A garden cart's frame is sold in pieces, and this part joins two 22 mm steel tubes end to end. Measured from the joint line, one tube (18.4 mm bore) runs one way and stays with the part for good; the other (18.8 mm bore) runs the opposite way and is pushed on by the owner, by hand, then fixed so that it doesn't rattle. Powder coat adds 0.08 mm to every surface of the sliding fit. The worst joint sits 483 mm below a handle that is pushed with 160 N shared by two such joints, so it bends with 39 N m. The cart lives outdoors, and 80,000 of these are needed a year.

The joint has to slide together by hand and then carry 39 N m, so I use a short length of S235 tube, 18 mm outside. It has 0.4 mm of play in the permanent tube, where it is plug welded. In the loose tube, 0.8 mm less four coats of 0.08 mm leaves 0.48 mm.

It reaches 45 mm into the welded side and 62 mm into the other. There two 6.6 mm cross holes, 21 and 44 mm from the joint and square to each other, take M6 bolts that pinch out the play both ways.

The wall is 3 mm. At the joint line 39 N m on 460 mm³ gives 84 MPa. If the plug took the whole moment at the first hole, 80 N × 462 mm / 233 mm³ = 159 MPa, against a yield of 235.

It is sawn and given 1 mm chamfers to lead it in. The cross holes are drilled after welding, so that they line up with the frame.

CAD program (FreeCAD, mm):

```python
"""Frame plug. z = 0 is its end in the welded tube; the joint line is at z = 45, with the loose tube toward +z."""

import FreeCAD as App
import Part
from FreeCAD import Vector

PLUG_D, PLUG_WALL, PLUG_IN, PLUG_OUT, PLUG_TIP = 18, 3, 45, 62, 1
PLUG_BOLTS = (21, 44)  # from the joint, square to each other, so that they pinch the tube onto the plug both ways
M6_HOLE = 6.6

plug = Part.makeCylinder(PLUG_D / 2, PLUG_IN + PLUG_OUT)
rims = [edge for edge in plug.Edges if isinstance(edge.Curve, Part.Circle)]
plug = plug.makeChamfer(PLUG_TIP, rims)
plug = plug.cut(Part.makeCylinder(PLUG_D / 2 - PLUG_WALL, PLUG_IN + PLUG_OUT))

for at, axis in zip(PLUG_BOLTS, (Vector(0, 1, 0), Vector(1, 0, 0))):
    start = Vector(0, 0, PLUG_IN + at) - axis * PLUG_D
    bolt_hole = Part.makeCylinder(M6_HOLE / 2, 2 * PLUG_D, start, axis)
    plug = plug.cut(bolt_hole)

result = plug
Part.show(result)
```
